- Part: the inner wall of a plate washer. It separates pumps on the left from mains electronics on the right, and carries a belt drive and a guide bar.
- Datum: x from the housing's rear, z from the floor's top face, in mm.
- Floor to x 361; rear panel's inner face at x 6; deck underside at z 68.5. Joints may be sealed.
- Floor screws, M3 from below: x 24 to 344 in steps of 80, 12 right of the wall's left face.
- Motor on the right: axis x 265, z 44.5; 22 mm boss, four M3 on a 31 mm square.
- Idler axle on the left: x 85, z 44.5, one M3 screw. The 400 mm belt needs tensioning here.
- Two bar posts stand on the top edge, z 67.5, at x 65.5 and 308.5, with M3 screws at z 47.5 and 61.5.
- An optical sensor on the right looks through at x 235, z 53.5; its M3 screw is 7 behind.
- Two wire looms cross at x 66 and 112, z 26.5, in grommets for 12 mm holes in 3 mm sheet.
- Drive force 41 N. Salt splashes. 1,500 a year.

One folded sheet can be both barrier and drive frame. Stainless 304 resists the salt, and 3 mm suits the grommets and takes M3 threads directly, six turns each, so floor and sensor screws need no nuts.

The blank is laser cut with all its openings, then folded once. The wall stands 67.5 mm high, 1 mm short of the deck. An 18 mm foot turns to the right, the dry side, and carries the five floor threads. The sheet is 353.5 mm long and stops 1.5 mm short of the rear panel; silicone closes that gap and the joint under the fold.

The motor's boss sits in a 22.2 mm hole, which centres it. The idler's hole is a slot with 4 mm between its end centres. Each millimetre the axle moves takes up 2 mm of belt, so the slot covers belt tolerance and tension.

The posts stand on the cut top edge, which sets the bar's height along the whole travel.

The model, in FreeCAD:

```python
"""Spine, the inner wall. x runs from the housing's rear, y from its left side, z up from the bench; the floor's top face lies at z 9.5."""

import math

import FreeCAD as App
import Part
from FreeCAD import Vector

UP = Vector(0, 0, 1)
RIGHT = Vector(0, 1, 0)
M3_CLEAR = 3.4
DEPTH = 366
TRAVEL = (-134.5, 0.5)
SLIDE_X = (204, 304)
POST_D = 8
POST_SCREW_Z = (57, 71)
POST_X = SLIDE_X[0] + TRAVEL[0] - POST_D / 2, SLIDE_X[1] + TRAVEL[1] + POST_D / 2  # the posts are the end stops
POST_SCREWS = [(x, z) for x in POST_X for z in POST_SCREW_Z]
SHEET_T = 1.5
BRACKET_T = 3
FLOOR_UNDER = 8
PANEL_X = 4.5
FLOOR_Z, PANEL_IN = FLOOR_UNDER + SHEET_T, PANEL_X + SHEET_T
FLOOR_END = DEPTH - 5
SPINE_X, SPINE_Y, SPINE_FOOT, SPINE_Z = (PANEL_IN + SHEET_T, FLOOR_END), 126, 18, 77
SPINE_HOLES = [(24 + 80 * k, SPINE_Y + 12) for k in range(5)]
GROMMETS = [(112, 36), (66, 36)]
GROMMET_HOLE = 12
MOTOR_P = 31
MOTOR_BOSS = 22
MOTOR_HOLES = [(a * MOTOR_P / 2, b * MOTOR_P / 2) for a in (-1, 1) for b in (-1, 1)]
PULLEY_X = 265
IDLER_X = 85
BELT_Z = 54
CARRIER_EYE = (235, 63)  # the home sensor sees the belt clamp's foot over the last 16 of the way out


def bent(x, y, z, foot, top, t, length):
    """An L of sheet along x, its outer corner at (y, z), bent to an outer radius of 2 * t."""
    r = 2 * t
    k = math.sqrt(0.5)

    def at(py, pz):
        return Vector(x, py, pz)

    cy, cz = y + r, z + r
    outline = [
        Part.LineSegment(at(y, top), at(y, cz)),
        Part.Arc(at(y, cz), at(cy - r * k, cz - r * k), at(cy, z)),
        Part.LineSegment(at(cy, z), at(y + foot, z)),
        Part.LineSegment(at(y + foot, z), at(y + foot, z + t)),
        Part.LineSegment(at(y + foot, z + t), at(cy, z + t)),
        Part.Arc(at(cy, z + t), at(cy - t * k, cz - t * k), at(y + t, cz)),
        Part.LineSegment(at(y + t, cz), at(y + t, top)),
        Part.LineSegment(at(y + t, top), at(y, top)),
    ]
    wire = Part.Wire([c.toShape() for c in outline])
    return Part.Face(wire).extrude(Vector(length, 0, 0))


def wall_hole(x, z, d):
    return Part.makeCylinder(d / 2, BRACKET_T, Vector(x, SPINE_Y, z), RIGHT)


def wall_slot(x, z, centers, d):
    a, r = centers / 2, d / 2

    def at(px, pz):
        return Vector(x + px, SPINE_Y, z + pz)

    outline = [
        Part.LineSegment(at(-a, -r), at(a, -r)),
        Part.Arc(at(a, -r), at(a + r, 0), at(a, r)),
        Part.LineSegment(at(a, r), at(-a, r)),
        Part.Arc(at(-a, r), at(-a - r, 0), at(-a, -r)),
    ]
    wire = Part.Wire([c.toShape() for c in outline])
    return Part.Face(wire).extrude(RIGHT * BRACKET_T)


def sheet_taps(points, along, t, d=3):
    return [Part.makeCylinder(d / 2, t, Vector(*p), along) for p in points]


EYE_SCREW = 7  # from a home sensor's eye to its screw
SPINE_TAPS = sheet_taps([(x, y, FLOOR_Z) for x, y in SPINE_HOLES], UP, BRACKET_T) + sheet_taps([(CARRIER_EYE[0] - EYE_SCREW, SPINE_Y, CARRIER_EYE[1])], RIGHT, BRACKET_T)

spine = bent(SPINE_X[0], SPINE_Y, FLOOR_Z, SPINE_FOOT, SPINE_Z, BRACKET_T, SPINE_X[1] - SPINE_X[0])

cuts = [wall_hole(PULLEY_X, BELT_Z, MOTOR_BOSS + 0.2)]
cuts += [wall_hole(PULLEY_X + x, BELT_Z + z, M3_CLEAR) for x, z in MOTOR_HOLES]
cuts.append(wall_slot(IDLER_X, BELT_Z, 4, M3_CLEAR))  # tightens the belt
for d, points in ((GROMMET_HOLE, GROMMETS), (5, [CARRIER_EYE]), (M3_CLEAR, POST_SCREWS)):
    cuts += [wall_hole(x, z, d) for x, z in points]

result = spine.cut(cuts + SPINE_TAPS)
Part.show(result)
```
